A robot's turret must be halted positively at 112° to each side, should its controller fail. One block hangs from the turning plate and two stand on the fixed deck, 47 mm below it; all three should be the same piece. They meet at a radius of 90 mm, in the room between a gear of 63 mm radius and a bearing's bore of 115 mm radius. The drive's clutch slips at 360 N m at the turret. Plate and deck are weldable titanium. The space is closed but may be damp. With three to a robot, 120 are needed each year.

At 90 mm radius the clutch's 360 N m becomes 4 kN between two blocks. Each block is 30 mm high, so upper and lower ones overlap by 30 + 30 − 47 = 13 mm and clear the opposite plate by 17 mm.

The force acts about 23.5 mm above the root, which bends it with 94 N m. The root is 30 mm long and 12 mm thick, with a section modulus of 720 mm³, so the stress is 131 MPa. Titanium grade 2 yields at 275 MPa. A block 8 mm thick would see 294 MPa and bend.

The 30 mm length lies along the radius, from 75 to 105 mm, between gear and bearing. The block is cut on the laser from 12 mm plate, so the striking faces are the plate's own flat surfaces. The two free corners are rounded to 3 mm. The moving arm's blow comes on top of the clutch's push and has to be tested.

The part in build123d (millimetres):

```python
"""Turret stop. One hangs under the turret's plate, two stand on the deck."""

import math
from build123d import *

def sin(degrees):
    return math.sin(math.radians(degrees))


def tan(degrees):
    return math.tan(math.radians(degrees))


TURRET_STOP = (30, 12, 30)


def corner_arcs(corners, closed=True):
    """For each corner (u, v, radius): where the line before it ends, the middle of its arc if it has one, and where the next line starts."""
    points, arcs = [Vector(c[0], c[1]) for c in corners], []
    for k, (corner, p) in enumerate(zip(corners, points)):
        if len(corner) < 3 or not corner[2] or not closed and k in (0, len(points) - 1):
            arcs.append((p, None, p))
            continue
        back, on = (points[k - 1] - p).normalized(), (points[(k + 1) % len(points)] - p).normalized()
        half = back.get_angle(on) / 2
        arcs.append((p + back * corner[2] / tan(half), p + (back + on).normalized() * corner[2] * (1 / sin(half) - 1), p + on * corner[2] / tan(half)))
    return arcs


def joined(arcs):
    with BuildSketch() as sketch:
        with BuildLine():
            for k, (start, middle, end) in enumerate(arcs):
                if (start - arcs[k - 1][2]).length > 1e-6:
                    Line(arcs[k - 1][2], start)
                if middle is not None:
                    ThreePointArc(start, middle, end)
        make_face()
    return sketch.sketch


def outline(corners):
    """A polygon; a third number rounds its corner."""
    return joined(corner_arcs(corners))


def both_halves(corners, about="u"):
    """A half outline and its mirror image, with u or v turned round."""
    return corners + [((-c[0], c[1]) if about == "u" else (c[0], -c[1])) + tuple(c[2:]) for c in reversed(corners)]


def pad(sketch, axis, start, end, mode=Mode.ADD, place=Location()):
    """Extrudes a sketch along X (drawn in y, z), Y (in x, z) or Z (in x, y)."""
    low, high = sorted((start, end))
    plane = Plane(place * {"X": Plane.YZ.offset(low), "Y": Plane.XZ.offset(-high), "Z": Plane.XY.offset(low)}[axis].location)
    extrude(sketch.moved(plane.location), high - low, dir=plane.z_dir, mode=mode)


length, thick, high = TURRET_STOP
with BuildPart() as p:
    pad(outline(both_halves([(length / 2, 0), (length / 2, high, 3)])), "Y", -thick / 2, thick / 2)

result = p.part
```
